The stator of a small brushless motor is a stack 17.5 mm high, built from sheets. Please design the sheet.

Everything is centred on the shaft. The rotor's magnet is 19.2 mm across, has six poles and turns at 2,480 rpm. The stack is glued into a 38 mm bore. Two M2.5 screws run lengthwise past it, 19.7 mm from the centre on opposite sides, and also set its angle.

Nine coils are wound in place by a needle, one to a tooth, each with 52 turns of 0.355 mm wire over a plastic liner about 0.9 mm thick. A tooth's flux splits to both sides behind it. Iron losses should stay near half a watt, as the motor is closed and warm.

We build 100,000 motors a year.

Millions of identical flat pieces call for a progressive die. M400-50A comes with an insulating film, and at 124 Hz (2,480 / 60 x 3 pole pairs) 0.5 mm sheet keeps eddy losses small.

The bore is 20 mm, which leaves a 0.4 mm gap to the magnet. The outside is 37.94 mm, so 0.03 mm remains all round for adhesive.

Nine teeth, 2 mm wide, carry the flux. It halves behind each tooth, so the yoke needs 1 mm; its thinnest place, behind the middle of a slot, is 1.1 mm. The rest of the room goes to the liners and the copper. The slots open by 1.8 mm, so that the needle can lay wire in. Their corners are rounded by 0.3 mm, which spares the punch.

Two round notches of 1.45 mm radius in the rim clear the screws and hold the stack's angle. They leave 1.15 mm of yoke.

CAD program (build123d, mm):

```python
"""Lamination."""

from math import atan2, cos, degrees, hypot, radians, sin, tan
from build123d import *

SCREW_CLEAR_D = 2.9
TIE_R = 19.7
SLOTS = 9
STATOR_R = 18.97
STATOR_BORE_R = 10
SHEET = 0.5
TOOTH_W, TIP_U, YOKE_U, SLOT_MOUTH, SLOT_CORNER = 2, 10.7, 16.8, 1.8, 0.3


def polar(r, angle, x=0):
    return x + r * cos(radians(angle)), r * sin(radians(angle))


def turned_by(point, angle):
    return polar(hypot(*point), degrees(atan2(point[1], point[0])) + angle)


def both_sides(*points):
    return [(p[0], side * p[1]) for p in points for side in (1, -1)]


TIES = both_sides((0, TIE_R))


def slot_points(inset=0, mouth=SLOT_MOUTH):
    """One stator slot, between the teeth at 0 and 40 degrees, from its mouth round to its mouth."""
    half = 180 / SLOTS
    edge = lambda u: u * tan(radians(half)) - mouth / 2 / cos(radians(half))
    inner, tip, flank, back = STATOR_BORE_R - 1.5, TIP_U + inset, TOOTH_W / 2 + inset, YOKE_U - inset
    side = [(inner, edge(inner)), (tip, edge(tip)), (tip, flank), (back, flank)]
    return [*side, (back, back * tan(radians(half))), *[turned_by((u, -v), 2 * half) for u, v in reversed(side)]]


with BuildPart() as sheet:
    with BuildSketch(mode=Mode.PRIVATE) as slot:
        Polygon(*slot_points(), align=None)
        fillet(slot.vertices().filter_by(lambda v: hypot(v.X, v.Y) > STATOR_BORE_R), SLOT_CORNER)
    with BuildSketch():
        Circle(STATOR_R)
        Circle(STATOR_BORE_R, mode=Mode.SUBTRACT)
        with PolarLocations(0, SLOTS):
            add(slot.sketch, mode=Mode.SUBTRACT)
        with Locations(*TIES):  # the two M2.5 screws pass here, and set the stack's angle
            Circle(SCREW_CLEAR_D / 2, mode=Mode.SUBTRACT)
    extrude(amount=SHEET)

result = sheet.part
```
